Joins a work-holding nest to the front of a welding spindle. Datum: the spindle's 60 mm shoulder; distances count forward, toward the work.

- Spindle nose: ground to 50.07 mm, 30 mm long in front of the shoulder.
- Nest: back face at 25 mm, register bore 80 mm and 6 mm deep, four M10 screws on a 130 mm circle, at 45° to the axes.
- Behind it sits a bearing cap with four M6 screws on a 108 mm circle, on the axes. Their heads, 10 mm across, reach 2 mm forward of the shoulder. They must come out with the flange in place.
- Housing screws on a 176 mm circle, heads 13 mm, must pass outside it.
- 165 N·m peak, 1,870 N thrust, and 350 A of welding current to the spindle.
- 80 a year.

Torque, thrust and current all cross the joint with the spindle, so I want full metal contact and no key. The bore is 50.00 mm, shrunk onto 50.07. Reckoned with only an 80 mm hub, the pressure is about 90 MPa; with friction of 0.12 the joint holds roughly 1,200 N·m, seven times the peak.

The disc is 160 mm across. The housing screws' heads leave 163 mm free, so they pass. It is 20 mm thick, two diameters of thread for the M10 screws. At the back an 80 mm hub stands out 5 mm and meets the shoulder, which keeps the disc 3 mm clear of the cap's screw heads. Four 11 mm holes let those heads through.

A 5 mm spigot of 79.95 mm centres the nest.

C45, turned in two set-ups, then drilled and tapped. It is blackened, but the contact faces stay bright for the current.

The part in CadQuery (millimetres):

```python
"""Spindle flange. z = 0 is the spigot's front face and z runs back, away from the work; the spindle's shoulder is at z = 30."""

import cadquery as cq

RUN = 0.05  # play of a sliding fit
FLANGE_D, FLANGE_T, SPIGOT_D, SPIGOT_H, NEST_PCD = 160, 20, 80, 5, 130
SHAFT_D = 50
NOSE_AT = 30
COLLAR_AT = 60
CAP_PCD = 108
CAP_ACCESS_D = 11

length = COLLAR_AT - NOSE_AT

disc = (
    cq.Workplane("XY", origin=(0, 0, SPIGOT_H))
    .circle(FLANGE_D / 2)
    .extrude(FLANGE_T)
    .edges("%CIRCLE")
    .chamfer(1)
)

flange = (
    cq.Workplane("XY")
    .circle((SPIGOT_D - RUN) / 2)
    .extrude(length)
    .faces("<Z")
    .edges()
    .chamfer(1)
    .union(disc)
    .faces(">Z")
    .workplane(origin=(0, 0, 0))
    .hole(SHAFT_D)
    .faces(">Z")
    .edges(cq.selectors.RadiusNthSelector(0))
    .chamfer(1)
)

flange = (
    flange.faces(">Z")
    .workplane(origin=(0, 0, 0))
    .polarArray(NEST_PCD / 2, 45, 360, 4)
    .hole(10)
)

# the front cap's screws pass through
flange = (
    flange.faces(">Z")
    .workplane(origin=(0, 0, 0))
    .polarArray(CAP_PCD / 2, 0, 360, 4)
    .hole(CAP_ACCESS_D)
)

result = flange
```
